Welding current leaves the positioner's table through a brass brush holder, and none of it may pass from the holder to the steel deck around it. I need the piece that carries the holder and keeps the two apart.

The datum is the turning axis. The deck has a 186 mm hole and four tapped M10 holes on a 113 mm radius, 90 degrees apart. The holder's body, 176 mm across, stands in that hole with its shoulder level with the deck's underside. Below the shoulder is a boss 44 mm in diameter and 20 mm long, with two cable lugs screwed to its end, one on the other. The shoulder has two M8 threads on a 42 mm radius, opposite each other. Four brush pockets, 36 mm across on a 64 mm radius, run right through the body, so their springs stand on this piece.

Weight and brush springs push about 300 N, in any direction as the cradle tilts. Allow 100 V, some warmth and copper dust. The brush gear must come out from below. Ten a year.

Since the gear comes out downward, the insulator is a flat disc under the deck, with the holder and the brush springs standing on it. Phenolic laminate insulates, stays stiff when warm and can be cut from sheet, which suits ten a year.

The 260 mm diameter comes from the outer screws: 30 mm washers on a 113 mm radius reach 128. The centre hole is 44.5 mm, so it centres the boss and with it the body, nominally 5 mm clear of the deck all round. Play of 0.25 mm round the boss and 0.5 mm in the 11 mm holes for the M10 screws can bring that down to 4.25 mm on one side. That gap is the shortest path for the current, so copper dust has to be cleaned out of it.

At 12.7 mm thick the disc barely feels 300 N, and 7.3 mm of the boss still stands out, so the first cable lug seats on brass. The M8 screws hold only the holder and the M10 screws only the deck, so no screw bridges the two.

The part in build123d (millimetres):

```python
"""Insulator."""

import math
from functools import cache
from build123d import *

T13 = 12.7


def polar(r, angle):
    return r * math.cos(math.radians(angle)), r * math.sin(math.radians(angle))


def circle_of(r, count, first=0):
    return [polar(r, first + 360 * k / count) for k in range(count)]


INSULATOR_D = 260
INSULATOR_SCREWS = circle_of(113, 4, 45)
HOLDER_SCREWS = circle_of(42, 2, 90)
POCKET = 75
HOLDER = [(44, 20), (176, POCKET)], []
THREAD = {3: (0.5, 2.5, 3.4), 4: (0.7, 3.3, 4.5), 5: (0.8, 4.2, 5.5), 6: (1, 5, 6.6), 8: (1.25, 6.8, 9), 10: (1.5, 8.5, 11), 12: (1.75, 10.2, 13.5), 16: (2, 14, 17.5), 20: (2.5, 17.5, 22), 24: (3, 21, 26)}


def holes(points, d):
    """Round holes for a sketch."""
    return [Face(Wire.make_circle(d / 2)).moved(Pos(*p)) for p in points]


def clear(d):
    return THREAD[d][2]


@cache
def make_insulator():
    with BuildPart() as plate:
        with BuildSketch():
            Circle(INSULATOR_D / 2)
            add(holes([(0, 0)], HOLDER[0][0][0] + 0.5) + holes(INSULATOR_SCREWS, clear(10)) + holes(HOLDER_SCREWS, clear(8)), mode=Mode.SUBTRACT)
        extrude(amount=T13)
    return plate.part


result = make_insulator()
```
